The post on which a switch's snap-action lever turns. It hangs from a 5 mm steel frame plate, which lies against the box's 1.5 mm top wall; that wall can be reached from outside.

Heights are measured down from the plate's underside. The lever is 3 mm thick, its upper face is 8.5 mm down, and its bore is 10.2 mm. It swings 50° each time the switch is worked, and must be removable for service. The hole in the frame is yours to choose. In the worst case, with the switch's blades stuck and a 150 N pull on the handle, the lever loads the post sideways with about 1.25 kN, at 10 mm down. It is greased at assembly and lives indoors. Annual need: 3,000.

Sideways load at 10 mm from the frame tries to tip the post: 1.25 kN × 10 mm = 12.5 N·m. I give it a 16 mm body that seats against the plate. Tipping about the body's edge, 8 mm out, adds roughly 1.6 kN to the fixing, which one M5 screw can take.

That screw comes through the top wall into the post, which is tapped right through. The 10 mm spigot is 4.8 mm long in a 5 mm plate, so the screw clamps frame and wall together instead of bottoming on the post.

The body is 8.3 mm long, and a 10 mm journal of 3.4 mm carries the 3 mm lever with play. Below it, a groove 8 mm in diameter takes a standard retaining clip, so the lever comes off without drilling. Concentric steps, a groove and a thread suit turning from free-cutting bar; the post is zinc plated.

The part in OpenSCAD (millimetres):

```openscad
// Pivot post, drawn upside down: z = 0 is the frame plate's underside, and z grows downward from it.

$fn = 96;

SHEET = 1.5;
PLATE = 3;  // levers and brackets, bent at one thickness
PLAY = 0.2;
HEIGHT = 202;
DOOR_GAP = 1;
BOTTOM = SHEET + DOOR_GAP;
TOP = BOTTOM + HEIGHT;
SHOULDER = PLATE + 2 * PLAY;
FRAME_T = 5;
LEVER_Z = 186.5;
POST_D = 10;
POST_BODY = 16;
FRAME_Z = TOP - SHEET - FRAME_T;
eps = 0.01;

// A round piece from its radii and heights, bottom to top.
module revolved(profile) {
    rotate_extrude()
        polygon(concat(
            [[0, profile[0][1]]],
            profile,
            [[0, profile[len(profile) - 1][1]]]
        ));
}

// The profile of [diameter, length] sections stacked from z.
function steps(z, sections, i = 0) =
    i == len(sections) ? [] :
    let (r = sections[i][0] / 2, top = z + sections[i][1])
    concat([[r, z], [r, top]], steps(top, sections, i + 1));

PIVOT_POST = steps(PLAY - FRAME_T, [
    [POST_D, FRAME_T - PLAY],
    [POST_BODY, FRAME_Z - LEVER_Z - PLATE - PLAY],
    [POST_D, SHOULDER],
    [8, 1.05],  // groove: DIN 6799
    [POST_D, 2]
]);

difference() {
    revolved(PIVOT_POST);
    translate([0, 0, PIVOT_POST[0][1] - eps])
        cylinder(d = 5, h = PIVOT_POST[len(PIVOT_POST) - 1][1] - PIVOT_POST[0][1] + 2 * eps);
}
```
